This tube turns with a wrist joint's output, guards three cable cores from the 3000 rpm motor shaft round them, and carries the output's encoder ring at its far end. From the output hub's outer face, the hub's bore is 11 mm (+0.013) for 11 mm, with a 15 mm pocket and a cable bush 2.1 mm in front of it; the gear cup's boss, also bored 11, must be centred from 11.2 to 14.7; a 10 mm lip seal on the fast side runs at about 30 to 33; the shaft's 11 mm bore runs from 36 to 85; and the encoder ring, bored 10, stops on the tube's end at 88.2. Plugs up to 5.5 mm across must pass through, and 600 are needed a year.

The fast seal tries to drag the tube round, and a slip would falsify the joint's angle. So the seat is Ø11.04, held 0.014 to 0.04 tight in the hub, and a Ø14 head, 2 mm thick, stops it at the right depth.

Just before the hub's far end the diameter drops to 10.99, a slide fit that centres the gear cup. From there on it is Ø9.96, which leaves 0.5 mm all round inside the spinning shaft and suits both the seal and the encoder ring. The bore is 8 mm for the plugs, so the wall is 1 mm. Plastic or aluminium this thin would flex and wear under the lip, which rubs at π × 10 mm × 50/s = 1.6 m/s. I turn the tube from 303 stainless, then polish it. Edges at the bore are chamfered.

The part in CadQuery (millimetres):

```python
"""Small wire tube. z = 0 is where the axes of the joint housing's barrel and side branch cross: the hub's outer face, from which the brief measures, is at z = -42.5, and the encoder ring's end of the tube at z = 45.7."""

import cadquery as cq

SLIP = 0.04  # play of a turned pilot in its bore
REGISTER = 0.01  # play of the pilots that centre the gear's parts and the motor on each other, H6 on h6
PRESS = 0.02  # interference of a pin
EDGE, LEAD_IN = 0.3, 0.5  # chamfers
GAP = 0.5  # between pieces that pass each other
FRICTION_T = 0.2  # shim that trebles the grip under the flexspline

hub_floor = 11
boss_bore = 11
tube_d, tube_bore = 10, 8

hub_z, tube_top = -42.5, 45.7
hub_face = hub_z + hub_floor
tube_z = hub_z - 2
head_room = boss_bore + 4
cup_z = hub_face + FRICTION_T

head, seat, pilot = head_room - 2 * GAP, boss_bore + 2 * PRESS, boss_bore - REGISTER

result = (
    cq.Workplane("XZ")
    .polyline([
        (tube_bore / 2, tube_z),
        (head / 2, tube_z),
        (head / 2, hub_z),
        (seat / 2, hub_z),
        (seat / 2, hub_face - 1),
        (pilot / 2, hub_face - 0.5),
        (pilot / 2, cup_z + 3),
        ((tube_d - SLIP) / 2, cup_z + 4),
        ((tube_d - SLIP) / 2, tube_top),
        (tube_bore / 2, tube_top),
    ])
    .close()
    .revolve(360, (0, 0, 0), (0, 1, 0))
    .faces(">Z").edges().chamfer(EDGE)
    .faces("<Z").edges(cq.selectors.RadiusNthSelector(-1)).chamfer(EDGE)
    .faces("<Z").edges(cq.selectors.RadiusNthSelector(0)).chamfer(LEAD_IN)
)
```
